- Needed: 5,000 a year, for the dial of a battery instrument.
- Job: carry four spring contacts over tracks on a circuit board, through 157.5 degrees, and close the underside of a ball detent.
- Datum: dial axis and the board's upper face.
- Board: 1.6 mm thick, with a 5.0 mm pivot hole.
- Driver above: two 2.1 mm pins at (11, 7) and (-11, -9). Their 3.5 mm bosses end 4.1 above the board, and the pins end at 2.5.
- Detent balls: 4 mm, with their lowest points 4.2 above the board, reaching out to radius 20.6.
- Contacts: 0.2 mm strip, seated 2.5 above the board. Each has two 1.6 mm holes at x -7.1 and -4.1, on lines at y 15 and 7.5; the other two are the same, turned by 180 degrees.
- Each contact pushes up with about 0.65 N.

The rotor is a disc 1.6 mm thick between the balls and the contacts. At 42 mm across it covers the balls, which reach 41.2. I mould it in PC-ABS, which stays flat and can be staked with heat.

Eight studs of 1.4 mm pass through the contacts' holes. Their ends are formed into heads 2.4 mm across and 0.7 high, which stay 1.6 mm above the board. No screws are needed.

A 4.8 mm pivot runs in the board's own hole, so the contacts are centred on the tracks and not on the driver. It is cored to keep the wall even, and its end is chamfered to find the hole.

The 2.5 mm drive holes leave the pins 0.4 mm of room, so driver and pivot need not line up exactly. The pins' unequal places allow only one way round.

A rim hangs down to 0.6 mm above the board. If the rotor tilts, the rim touches before the contacts are crushed.

CAD program (CadQuery, mm):

```python
"""Rotor. z = 0 is the contacts' seat, 2.5 above the board's upper face; +z points away from the board."""

import math

import cadquery as cq

DRAFT = 3
THIN = 1.6
CORE_DRAFT = 0.5
PLAY = 0.2
DRIVE_PINS = [(11, 7), (-11, -9)]
DRIVE_HOLE = 2.5
ROTOR_D, ROTOR_GAP, PIVOT_HOLE, PIVOT_LENGTH = 42, 2.5, 5, 4.6
WIPERS = [(15, 0), (15, 180), (7.5, 0), (7.5, 180)]  # power, position, interlock, level: offset from the axis, angle
WIPER_T = 0.2
STUDS = [(-7.1, 0), (-4.1, 0)]
STUD_D = 1.4
STUD_HEAD = 2.4
STUD_HEAD_T = 0.7


def studs(d, head, head_t, z, grip, places, staked):
    """Studs down from z through what they grip: with their heads or, as moulded, long enough to form them."""
    length = grip + (0 if staked else head_t * (head / d) ** 2)
    pins = cq.Workplane("XY", origin=(0, 0, z)).pushPoints(places).circle(d / 2).extrude(-length)
    if staked:
        pins = pins.union(
            cq.Workplane("XY", origin=(0, 0, z - grip)).pushPoints(places).circle(head / 2).extrude(-head_t)
        )
    return pins


def drafted(r, height, angle):
    """The radius that is left after a height of draft."""
    return r - height * math.tan(math.radians(angle))


staked = True

rim_z = 0.6 - ROTOR_GAP
boss_z = 2 * PLAY - ROTOR_GAP
rim_r = ROTOR_D / 2
boss_r = (PIVOT_HOLE + 1.5) / 2
pivot_r = (PIVOT_HOLE - PLAY) / 2
bore_r = PIVOT_HOLE / 4

rotor = (
    cq.Workplane("XZ")
    .polyline(
        [
            (0, THIN),
            (rim_r, THIN),
            (drafted(rim_r, THIN - rim_z, 1), rim_z),  # its rim limits the tilt
            (rim_r - 1.2, rim_z),
            (rim_r - 1.2, 0),
            (boss_r, 0),
            (drafted(boss_r, -boss_z, DRAFT), boss_z),
            (pivot_r, boss_z),
            (pivot_r, 0.5 - PIVOT_LENGTH),
            (pivot_r - 0.5, -PIVOT_LENGTH),
            (bore_r, -PIVOT_LENGTH),
            (drafted(bore_r, PIVOT_LENGTH, CORE_DRAFT), 0),
            (0, 0),
        ]
    )
    .close()
    .revolve(360, (0, 0, 0), (0, 1, 0))
)

rotor = rotor.cut(cq.Workplane("XY").pushPoints(DRIVE_PINS).circle(DRIVE_HOLE / 2).extrude(THIN))

wiper_studs = studs(STUD_D, STUD_HEAD, STUD_HEAD_T, 0, WIPER_T, STUDS, staked)
for offset, angle in WIPERS:
    rotor = rotor.union(wiper_studs.translate((0, offset, 0)).rotate((0, 0, 0), (0, 0, 1), angle))

result = rotor
```
